A propeller's lift tries to pull a motor's rotor out of its bearings. This part holds it from below. Heights are from the motor's mounting face, which lies on a flat plate.

- Nothing may reach below 0 mm
- Lower bearing: inner ring 17 mm bore, 19.9 mm outside, lower face at 3.55 mm, turns with this part. The seal starts at 20.3 mm diameter, lower face at 3.7 mm, and the outer ring at 23.8 mm, lower face at 3.5 mm; both stand still.
- Journal: ends at 3.95 mm, with a 5 mm recess 1.5 mm deep and three M3 threads on an 11 mm circle
- Screws: M3 × 8 button heads, 5.7 mm across and 1.65 mm high, 1,000 N each
- Surrounding bore 26 mm
- Lift 80 N; exposed to spray mist
- 1,500 a year

Only 3.55 mm lies between the ring and the plate, and the screw heads must fit in it too. The retainer is 3 mm thick, so it ends 0.55 mm inside the mounting face. Counterbores 1.8 mm deep put the heads 0.7 mm inside and leave 1.2 mm of metal under them. Each head presses with 1,000 N on 16 mm², about 61 MPa.

It is turned from 303 stainless, which suits the mist, then drilled and counterbored. A 19.5 mm land, raised by 0.4 mm, touches the inner ring only. The 21 mm disc behind it stays 0.55 mm clear of the stationary seal.

The journal ends above the land, so the full 3 kN goes into the bearing ring. A 4.9 mm pilot enters the recess by 1.0 mm and centres the retainer while the screws are started.

The model, in CadQuery:

```python
"""Retainer. The land bears on the inner ring only, and the pilot enters the journal.
z = 0 is the retainer's lower face, 0.55 mm above the motor's mounting face."""

import cadquery as cq

EDGE = 0.3
M3_CLEAR = 3.4
BOSS_D = 19.5  # bears on the inner ring only
RECESS_D = 5
RETAINER_D, RETAINER_CHAMFER = 21, 0.6
RETAINER_T, RETAINER_LAND = 3, 0.4
PILOT_D, PILOT_L = RECESS_D - 0.1, 1.4
SCREWS, SCREW_CIRCLE, COUNTERBORE_D, COUNTERBORE_DEPTH, COUNTERBORE_EDGE = 3, 11, 6.2, 1.8, 0.2

retainer = (
    cq.Workplane("XY")
    .circle(RETAINER_D / 2).extrude(RETAINER_T - RETAINER_LAND)
    .faces(">Z").workplane().circle(BOSS_D / 2).extrude(RETAINER_LAND)
    .faces(">Z").workplane().circle(PILOT_D / 2).extrude(PILOT_L)
    .faces("<Z").edges().chamfer(RETAINER_CHAMFER)
    .faces(">Z").edges().chamfer(EDGE)
)

# screw holes, counterbored from the lower face
retainer = (
    retainer
    .copyWorkplane(cq.Workplane(cq.Plane(origin=(0, 0, 0), xDir=(1, 0, 0), normal=(0, 0, -1))))
    .polarArray(SCREW_CIRCLE / 2, 0, 360, SCREWS)
    .cboreHole(M3_CLEAR, COUNTERBORE_D, COUNTERBORE_DEPTH)
    .faces("<Z").edges(cq.selectors.RadiusNthSelector(0)).chamfer(COUNTERBORE_EDGE)
)

result = retainer
```
